- Stiffens a wire-mesh tray that carries parts into an ultrasonic bath. Two go round each tray, one at its top edge and one at half height.
- Datum: centre of the tray, which is 245 x 92 mm outside with 3.5 mm corners.
- Four uprights will be welded to the hoop's long sides, on the outside, 119 mm either side of the centre. They carry the basket.
- The tank's walls stand at least 292 x 142 mm apart.
- Load: 20 N of parts, shared by the two hoops.
- Hot water and detergent at up to 80 °C, with constant vibration.
- It must not trap dirt or catch fingers.
- 6,000 a year.

Each long side is a small beam between uprights 238 mm apart. Two hoops make four such beams, so under a central load each carries 5 N, at worst in its middle: 5 x 238 / 4 = 298 N mm. In 3 mm wire that is 112 MPa. In 2 mm wire it would be 379 MPa, well beyond where soft 304 yields, so 3 mm it is.

Round 304 wire suits hot detergent, resistance welds well to the mesh, and has no edge to trap dirt or cut a finger.

The wire's middle line runs at 248 x 95 mm, so its inside touches the tray all round. The bend radius of 5 mm on that line leaves 3.5 mm inside, the same as the tray's corners. All four bends are alike and lie in one plane, which a simple wire bender makes in one run.

The ends meet in the middle of a long side with a gap of 0.2 mm, away from the corners and the uprights, and are butt welded. The side bends most there, so the weld must go right through.

The model, in build123d:

```python
"""Basket hoop. Its origin is the middle of the butt gap, on the wire's middle line; the tray's centre is at y = BASKET_W / 2."""

from build123d import *

BASKET_L = 248
BASKET_W = 95
ROD_D = 3
ROD_R = 5
BUTT_GAP = 0.2


def frame_path(span, height, gap):
    return [(gap / 2, 0), (span / 2, 0), (span / 2, height), (-span / 2, height), (-span / 2, 0), (-gap / 2, 0)]


HOOP = frame_path(BASKET_L, BASKET_W, BUTT_GAP)
points = HOOP
diameter = ROD_D
radius = ROD_R

with BuildPart() as p:
    with BuildLine() as path:
        FilletPolyline(*points, radius=radius)
    with BuildSketch(Plane(points[0], z_dir=Vector(points[1]) - Vector(points[0]))):
        Circle(diameter / 2)
    sweep(path=path.wire())

result = p.part
```
